In the lifting axis of a light measuring head, a toothed belt 6 mm wide and 1.3 mm thick comes down a straight run, turns towards a motor and returns. Two of these parts turn it, rolling on its smooth back. Their axes are 24 mm apart, and the belt's back passes about 9 mm in front of each. The belt must be kept in line here, before it reaches the motor's pulley.

Each part runs on two 685 bearings (5 × 11 × 5 mm), whose outer rings turn with it, between walls 20 mm apart. The belt pulls with up to 70 N and turns through about 90°, which loads the part with 100 N at under one turn a second. Eighty a year.

The belt's path sets the running diameter at 18 mm. Flanges 22 mm across stand 2 mm above it, higher than the belt is thick, and still leave 2 mm between the two rollers. The gap between flanges is 7 mm, so the belt can wander only 0.5 mm to either side.

With 3.5 mm flanges the roller is 14 mm wide, which leaves 6 mm between the walls for whatever spaces the bearings. Each end has a seat 5 mm deep, so the bearings finish flush. The seats are 10.99 mm for a light press, with a lead-in at the mouth. The 9.5 mm bore between them leaves a shoulder that touches the outer ring alone.

Turning from 6061-T6 bar suits a round part at this load: the wall over the bearings is at least 3.5 mm thick.

CAD program (FreeCAD, mm):

```python
"""Z roller."""

import FreeCAD as App
import Part
from FreeCAD import Vector

LEAD_IN = 0.4
ROLLER_D = 18
ROLLER_W = 14
ROLLER_FLANGE_D = 22
ROLLER_FLANGE_T = 3.5
ROLLER_SEAT_D, ROLLER_SEAT_DEPTH, ROLLER_BORE, ROLLER_PRESS = 11, 5, 9.5, 0.01  # bearing 685 in an N7 seat
UP, DOWN = Vector(0, 0, 1), Vector(0, 0, -1)

ends = [(Vector(0, 0, ROLLER_W / 2), DOWN), (Vector(0, 0, -ROLLER_W / 2), UP)]

roller = Part.makeCylinder(ROLLER_D / 2, ROLLER_W, Vector(0, 0, -ROLLER_W / 2))
for at, z in ends:
    roller = roller.fuse(Part.makeCylinder(ROLLER_FLANGE_D / 2, ROLLER_FLANGE_T, at, z))
roller = roller.removeSplitter()

for at, z in ends:
    roller = roller.cut(Part.makeCylinder((ROLLER_SEAT_D - ROLLER_PRESS) / 2, ROLLER_SEAT_DEPTH, at, z))
    roller = roller.cut(Part.makeCone(ROLLER_SEAT_D / 2 + LEAD_IN, ROLLER_SEAT_D / 2 - LEAD_IN, 2 * LEAD_IN, at, z))
roller = roller.cut(Part.makeCylinder(ROLLER_BORE / 2, ROLLER_W, Vector(0, 0, -ROLLER_W / 2)))

result = roller.removeSplitter()
Part.show(result)
```
